Sensor head on a robot's mast; 30 a year, outdoors. It carries a tilting camera pod. Datum: tilt axis x, y away from the robot, z up.

- Mast tube: 20 square, 1 wall, ends at y = −23; a Ø45 collar stops there too. A cable plug that needs 11 × 5 passes through.
- Pod: Ø68 from x = 26, with a recess of Ø44.4 round the axis. Bearing 25 × 37 × 7 at x = 18 to 25; seal of 37 outside at x = 25 to 29.
- Tilt servo, 12 wide: flange seats at x = 8.5, screws at z = 8.5 and −19.5; enters from −x.
- Cable reel Ø46 × 22, centred at x = −35, base at y = −19, also from −x. Its Ø3 cable enters at x = −10, y = −11.5, z = 0.
- End cap at x = −60, Ø68; 2.9 mm screws at z = ±27.
- Skid 15 wide, top at z = −26, screws at y = ±12.
- Load: 100 N across the pod's end, x = 72.

One shell must join mast, bearing, servo, reel and skid, so it is sintered in PA12 as a drum of 68 mm with 1.8 mm walls, open at x = −60. Servo and reel go in there. Paint covers the outside.

The bearing needs a truer seat than sintering gives. Its boss, 43 mm across, is bored to 37.04 mm in one cut for bearing and seal together, and has 3 mm of wall. The 100 N load makes 100 × 50.5 = 5 N m about the bearing.

A spigot 17.7 mm square and 22 mm long is bonded into the mast tube. The load twists it with 7.2 N m, about 0.5 MPa in the glue. Its opening is 12.5 × 8 mm, and a rounded nose inside turns the cable toward the reel. The nose leaves 5.6 mm of the 8, and the plug needs 5. An opening of 7 mm would leave 5.1 mm, which is closer than sintering holds. A round notch in the drum's back, with a flat floor at y = −23, takes the collar.

Along y, the load bends the spigot's root with 100 × 72 = 7.2 N m. In a floor 2.5 mm thick and 46.5 mm across, that would make about 75 MPa, and PA12 breaks at about 48 MPa. So the floor is 4 mm thick, up to y = −19, level with the reel's rails, and the opening is cut on through it. That brings the stress down to about 30 MPa. The nose keeps its centre at y = −20.5: raised with the floor's top, it would stand 1.4 mm into the cable's way.

A bar across the drum seats the servo. Two rails back the reel, and a flat bed with blind screw posts takes the skid.

The part in CadQuery (millimetres):

```python
"""Head housing."""

import cadquery as cq

LEAD_IN = 0.4
ARM_L = 507
TAIL_D = 56
COLLAR_D = (TAIL_D, 51, 45)
TUBES, TUBE_L, TUBE_WALL, TUBE_START, STAGGER = (35, 30, 25, 20), 440, 1, 5, 13
BOND = 0.15
CABLE_D = 3
HEAD_R = 34
HEAD_X = 60
HEAD_WALL = 1.8
POD_X = 26
HEAD_BACK = TUBE_START + TUBE_L + 3 * STAGGER - ARM_L  # where the last tube ends
HEAD_BEARING = (25, 37, 7)
HEAD_SEAL = (30, 37, 4)
HEAD_BEARING_SEAT = 37.04
HEAD_BEARING_X = POD_X - 1 - HEAD_BEARING[2]
HEAD_BOSS_D, HEAD_BOSS_X, HEAD_LIP_D = 43, (HEAD_BEARING_X - 1.5, POD_X - 1 + HEAD_SEAL[2]), 33.5  # it holds bearing and seal, and reaches into the pod
SPIGOT, SPIGOT_L, SPIGOT_WAY = TUBES[3] - 2 * (TUBE_WALL + BOND), 22, (12.5, 8)
HEAD_FLOOR = 4  # it takes the bending at the spigot's root
NOSE_Y = HEAD_BACK + 2.5  # set by the reel's nozzle, and not by the floor
HEAD_CAP_SCREW_R = 27
TILT_SERVO_X = POD_X - 37.5
TILT_SERVO_HOLES = (-8.5, 19.5)
TILT_BAR_X, TILT_BAR_W = (TILT_SERVO_X + 20, TILT_SERVO_X + 25), 19  # the servo's seat; behind it the camera's lead lies in a loose coil
REEL_AT = (-35, -19)
REEL_BEND = 9
SKID_T = 15
SKID_TOP = -26
SKID_SCREWS = (-12, 12)
PILOT = {2.2: 1.7, 2.9: 2.3, 4.2: 3.3}  # holes for thread-forming screws


def block(x, y, z):
    """A box between two values on each axis."""
    middle = (sum(x) / 2, sum(y) / 2, sum(z) / 2)
    return cq.Workplane("XY", origin=middle).box(abs(x[1] - x[0]), abs(y[1] - y[0]), abs(z[1] - z[0]))


def rounds(d, places, span, along="z"):
    """Bosses or holes along X or Z, at places on the two other axes."""
    plane = {"x": "YZ", "z": "XY"}[along]
    return cq.Workplane(plane).workplane(offset=span[0]).pushPoints(places).circle(d / 2).extrude(span[1] - span[0])


def cap_posts(x):
    """Two posts on the wall that take a cap's screws, between two values of X."""
    places = [(0, s * HEAD_CAP_SCREW_R) for s in (-1, 1)]
    posts = rounds(7, places, x, "x")
    for s in (-1, 1):
        posts = posts.union(block(x, (-1.5, 1.5), (s * HEAD_CAP_SCREW_R, s * (HEAD_R - 1))))
    return posts.cut(rounds(PILOT[2.9], places, x, "x"))


axis, face, notch, bed, front = [(0, 0)], POD_X - 1, COLLAR_D[2] + 1.5, SKID_T / 2 + 0.2, HEAD_BACK + HEAD_FLOOR
posts, skid, (x, y) = [(0, -z) for z in TILT_SERVO_HOLES], [(0, y) for y in SKID_SCREWS], REEL_AT

cavity = (
    rounds(2 * (HEAD_R - HEAD_WALL), axis, (-HEAD_X, face - 2.5), "x")
    .cut(block((-notch / 2 - 2, face), (-40, front), (-40, 40)))
    .cut(block(TILT_BAR_X, (-TILT_BAR_W / 2, TILT_BAR_W / 2), (-40, 40)))
    .cut(block((-bed - 2, bed + 2), (-40, 40), (-40, SKID_TOP + 2)))
    .cut(rounds(7, skid, (-40, SKID_TOP + 9)))
)
for z in (-10, 10):  # rails for the reel
    cavity = cavity.cut(block((x - 18, x + 18), (-40, y), (z - 1.5, z + 1.5)))

spigot = (
    cq.Workplane("XZ", origin=(0, HEAD_BACK, 0))
    .rect(SPIGOT, SPIGOT)
    .extrude(SPIGOT_L)
    .edges("|Y")
    .fillet(1.5)
    .faces("<Y")
    .chamfer(0.6)
)
spigot_way = (
    cq.Workplane("XZ", origin=(0, HEAD_BACK - SPIGOT_L, 0))
    .rect(SPIGOT_WAY[1], SPIGOT_WAY[0])
    .extrude(-SPIGOT_L - HEAD_FLOOR - 0.5)
    .edges("|Y")
    .fillet(1.5)
)
# the cable turns round this toward the reel
nose = (
    cq.Workplane("XY")
    .center(-REEL_BEND, NOSE_Y)
    .circle(REEL_BEND - CABLE_D / 2 - 0.1)
    .extrude(4, both=True)
    .intersect(block((-REEL_BEND, 0), (NOSE_Y - 2, NOSE_Y + REEL_BEND), (-5, 5)))
)

housing = (
    rounds(2 * HEAD_R, axis, (-HEAD_X, face), "x")
    .cut(cavity)
    .cut(block((-bed, bed), (-40, 40), (-40, SKID_TOP)))
    .cut(cq.Workplane("XZ", origin=(0, HEAD_BACK, 0)).circle(notch / 2).extrude(40 + HEAD_BACK))
    .union(spigot)
    .cut(spigot_way)
    .union(nose)
    .union(rounds(HEAD_BOSS_D, axis, HEAD_BOSS_X, "x"))
    .cut(rounds(HEAD_LIP_D, axis, HEAD_BOSS_X, "x"))
    .cut(rounds(HEAD_BEARING_SEAT, axis, (HEAD_BEARING_X, HEAD_BOSS_X[1]), "x"))
    .faces(">X")
    .edges(cq.selectors.RadiusNthSelector(0))
    .chamfer(LEAD_IN)
    .cut(block(TILT_BAR_X, (-6.3, 6.3), (-16.8, 5.8)))
    .cut(rounds(PILOT[2.2], posts, TILT_BAR_X, "x"))
    .cut(rounds(PILOT[2.9], skid, (SKID_TOP, SKID_TOP + 7.5)))
    .union(cap_posts((-HEAD_X, 12 - HEAD_X)))
)

result = housing
```
